Inside a robot's camera housing, 89 x 239 mm and 109.5 mm high within, one bracket holds two cameras and a small computer and also anchors the housing. Taking the housing's centre on the roof below as datum, four M5 roof screws come at 25 and 1 mm behind it and ±30 sideways, with a 16 mm cable passage 88 to the left; the cameras (38 mm square, 26 deep, two M3 threads on a diagonal, ±14) look forward at ±80 sideways and 71.5 high, their backs 17 ahead, and the computer (76 wide, 62 high, 22 deep, with an antenna lead from behind) is held by M3 screws at ±44, 52.5 high. The housing's rear wall, with its inner face 44.5 behind, is held by two M4 screws from outside at ±70, 24.5 high, and may be pushed with 60 N there; build 20 a year for damp air.

The screws to serve lie in three planes: roof, camera backs and housing wall. A channel with uneven sides has exactly those planes, so I fold one from 2 mm 5052 sheet and anodise it.

The front wall is 92 mm high, just above the cameras, whose tops are at 90.5 mm. They screw on from behind through clearance holes. The computer sits between them on the same wall, on clinch nuts, because 2 mm of aluminium is too thin for a useful M3 thread. A 10 mm hole low in this wall passes an antenna lead.

The rear lip is only 38 mm high and lies against the inside of the housing. Its two M4 clinch nuts take the screws from outside, so the housing needs no fixings of its own. A 60 N push at the screws bends the 210 mm wide lip with 60 x 22.5 = 1350 N mm, about 10 MPa.

The base takes the four roof screws and the cable passage.

The part in build123d (millimetres):

```python
"""Camera bracket."""

from build123d import *

SIDES = (1, -1)  # left, right; or front, rear
CLEAR = {3: 3.4, 4: 4.5, 5: 5.5, 6: 6.6, 8: 9, 10: 10.5}  # clearance holes, ISO 273
CLINCH_HOLE = {3: 4.2, 4: 5.4}
COLUMN_TOP = 1134
COVER_SCREW_X = (118, 142)
COVER_SCREW_Y = 30
SHEET, THICK_SHEET = 1.5, 2
HEAD_TOP = COLUMN_TOP + SHEET
CAMERA_X = 143
CAMERA_L = 92
WINDOW_Z = 1207
LENS_Y = 80
CAMERA_BRACKET_W = 210
CAMERA_BRACKET_H = 92
CAMERA_BRACKET_REAR = 38
CAMERA_DEEP = 26
CAMERA_SCREW = 14
CAMERA_SEAT = CAMERA_X + CAMERA_L / 2 - 2 * SHEET - CAMERA_DEEP
VISION_Z, VISION_SIZE, ANTENNA_LEAD = 1188, (62, 76, 22), (-8, HEAD_TOP + 13)
HOOD_SCREW_Y = 70
HOOD_SCREW_Z = 1160
LEAD_HOLE, CABLE_HOLE, ROOF_LEAD_Y = 10, 16, 88
EAR = 12
HIGH = (Align.CENTER, Align.CENTER, Align.MAX)


def facing(way, at=(0, 0, 0)):
    """A plane at a point, whose z points the given way; on upright faces its y points up."""
    normal = {"+x": (1, 0, 0), "-x": (-1, 0, 0), "+y": (0, 1, 0), "-y": (0, -1, 0), "+z": (0, 0, 1), "-z": (0, 0, -1)}[way]
    return Plane(at, x_dir=(-normal[1], normal[0], 0) if way[1] != "z" else (1, 0, 0), z_dir=normal)


ALONG_X = lambda off: [(s * off, 0) for s in SIDES]


def holes(plane, spots, d, depth):
    """Holes that go from a face into the piece."""
    with BuildPart(mode=Mode.PRIVATE) as drills:
        with Locations(plane), Locations(*spots):
            Cylinder(d / 2, depth, align=HIGH)
    return drills.part


def bent(path, t, radius=None):
    """The section of a bent sheet of thickness t about a middle line, with the inside radius at each bend."""
    radius, points = radius or t, [Vector(*p) for p in path]
    ways = [(b - a).normalized() for a, b in zip(points, points[1:])]
    across = [Vector(-w.Y, w.X) for w in ways]
    mitres = [across[0], *((a + b) / (1 + a.dot(b)) for a, b in zip(across, across[1:])), across[-1]]
    left, right = ([p + m * s * t / 2 for p, m in zip(points, mitres)] for s in SIDES)
    with BuildSketch(mode=Mode.PRIVATE) as section:
        Polygon(*right, *left[::-1], align=None)
        for k in range(1, len(points) - 1):
            inside, outside = (left[k], right[k]) if ways[k - 1].cross(ways[k]).Z > 0 else (right[k], left[k])
            fillet(section.vertices().sort_by_distance(outside)[0], radius + t)
            fillet(section.vertices().sort_by_distance(inside)[0], radius)
    return section.sketch


def roof_holes(x):
    """The four roof screws and the cable passage beside them, for a piece whose middle lies at x."""
    with BuildSketch(mode=Mode.PRIVATE) as pattern:
        with Locations(*[(u - x, s * COVER_SCREW_Y) for u in COVER_SCREW_X for s in SIDES]):
            Circle(CLEAR[5] / 2)
        with Locations((CAMERA_X - x, ROOF_LEAD_Y)):
            Circle(CABLE_HOLE / 2)
    return pattern.sketch


def ear_spots(at, size):
    return [(at[0], at[1] + s * (size[1] + EAR) / 2) for s in SIDES]


CAMERA_SCREWS = [(s * LENS_Y + e * CAMERA_SCREW, WINDOW_Z + e * CAMERA_SCREW) for s in SIDES for e in SIDES]
VISION_SCREWS = [(v, VISION_Z) for _, v in ear_spots((0, 0), VISION_SIZE)]

t, rear, front = THICK_SHEET, SHEET - CAMERA_L / 2, CAMERA_SEAT - CAMERA_X
with BuildPart() as bracket:
    with BuildSketch(Plane.XZ):
        add(bent([(rear + t / 2, CAMERA_BRACKET_REAR), (rear + t / 2, t / 2), (front - t / 2, t / 2), (front - t / 2, CAMERA_BRACKET_H)], t))
    extrude(amount=CAMERA_BRACKET_W / 2, both=True)
    with BuildSketch():
        add(roof_holes(CAMERA_X))
    extrude(amount=t, mode=Mode.SUBTRACT)
    face = facing("+x", (front, 0, -HEAD_TOP))
    add([holes(face, CAMERA_SCREWS, CLEAR[3], t), holes(face, VISION_SCREWS, CLINCH_HOLE[3], t)], mode=Mode.SUBTRACT)
    add(holes(face, [ANTENNA_LEAD], LEAD_HOLE, t), mode=Mode.SUBTRACT)
    add(holes(facing("-x", (rear, 0, HOOD_SCREW_Z - HEAD_TOP)), ALONG_X(HOOD_SCREW_Y), CLINCH_HOLE[4], t), mode=Mode.SUBTRACT)

result = bracket.part
```
